On the side of a moving slide table, this block hits a fixed soft stop at the end of each outward stroke, with up to 210 N. Its datum is the midpoint between two M3 threads in the table's side, 7 mm apart along the stroke and 6.2 mm deep; a keyway 2 mm wide and 1 mm deep crosses that point. The stop is 6.5 mm across. Its centre is 7 mm out from the table's side, level with the threads, and its face is met 7.25 mm ahead of the datum. The table's side ends 3 mm below the threads. Under it the fixed body's side is flush, and a hose fitting reaches up to 5 mm below the threads. Yearly need: 6,000.

The blow lands 7 mm out from the table, so it tries to lever the block off. About the block's rear edge, the front screw carries roughly 120 N, which an M3 holds easily.

I mill the block from C45 bar, 14.5 mm long, 8 mm high and 12 mm deep, and nickel plate it. The stop's whole face lands on it, and its underside clears the hose fitting by 1 mm. Steel suits the front end, where the screw's counterbore leaves only 0.75 mm behind the struck face.

A key 1.9 mm wide and 0.8 mm deep backs up the screws' grip along the stroke. Below the table's edge the inner face is cut back 0.5 mm, so the block passes the fixed body without rubbing. Counterbores 3.3 mm deep sink the heads, and M3x14 screws reach 5.3 mm into the table.

The part in FreeCAD (millimetres):

```python
"""Striker. y from its face on the table, x and z from its middle."""

import FreeCAD as App
import Part
from FreeCAD import Vector

EDGE = 0.3  # broken edges and lead-ins
FINE_EDGE = 0.2
MILLED_PLAY = 0.1
CLEARANCE = {2: 2.4, 3: 3.4}
COUNTERBORE = {2: 4.2, 3: 6}
BODY_HEIGHT = 13
FIXING_M = 3
TABLE_GAP = 0.5
PLATE_EDGE = 0.4
SCREW_X = 16.5  # height of the striker's screws above the fixed body's base; x points up
STOPPER_CLEAR = 0.5
STRIKER_LENGTH, STRIKER_HEIGHT, STRIKER_REACH = 14.5, 8, 12
STRIKER_SCREW_PITCH, STRIKER_COUNTERBORE_DEPTH, KEY_WIDTH, KEY_DEPTH = 7, 3.3, 2, 0.8
TABLE_X = BODY_HEIGHT + TABLE_GAP
STRIKER_SCREW_ZS = (-STRIKER_SCREW_PITCH / 2, STRIKER_SCREW_PITCH / 2)
Y = Vector(0, 1, 0)


def edges_at_y(shape, y):
    """The edges that lie at height y."""
    return [e for e in shape.Edges if abs(e.CenterOfMass.y - y) < 0.01]


def counterbored(d, bore_d, bore_depth, depth, place):
    """The room of a counterbored through hole along -y from place."""
    mouth = Part.makeCone(bore_d / 2 + FINE_EDGE, bore_d / 2, FINE_EDGE, place, -Y)
    bore = Part.makeCylinder(bore_d / 2, bore_depth, place, -Y)
    hole = Part.makeCylinder(d / 2, depth, place, -Y)
    return bore.multiFuse([mouth, hole]).removeSplitter()


striker = Part.makeBox(STRIKER_HEIGHT, STRIKER_REACH, STRIKER_LENGTH,
                       Vector(-STRIKER_HEIGHT / 2, 0, -STRIKER_LENGTH / 2))
striker = striker.makeChamfer(PLATE_EDGE, edges_at_y(striker, STRIKER_REACH))

key_width = KEY_WIDTH - MILLED_PLAY
key = Part.makeBox(STRIKER_HEIGHT, KEY_DEPTH, key_width,
                   Vector(-STRIKER_HEIGHT / 2, -KEY_DEPTH, -key_width / 2))
key = key.makeChamfer(EDGE, edges_at_y(key, -KEY_DEPTH))
striker = striker.fuse(key).removeSplitter()

# relief that clears the body
relief = Part.makeBox(STRIKER_HEIGHT, STRIKER_REACH, STRIKER_LENGTH,
                      Vector(TABLE_X - SCREW_X - STRIKER_HEIGHT, STOPPER_CLEAR - STRIKER_REACH, -STRIKER_LENGTH / 2))
striker = striker.cut(relief)

for z in STRIKER_SCREW_ZS:
    striker = striker.cut(counterbored(CLEARANCE[FIXING_M], COUNTERBORE[FIXING_M], STRIKER_COUNTERBORE_DEPTH,
                                       STRIKER_REACH, Vector(0, STRIKER_REACH, z)))

result = striker.removeSplitter()
Part.show(result)
```
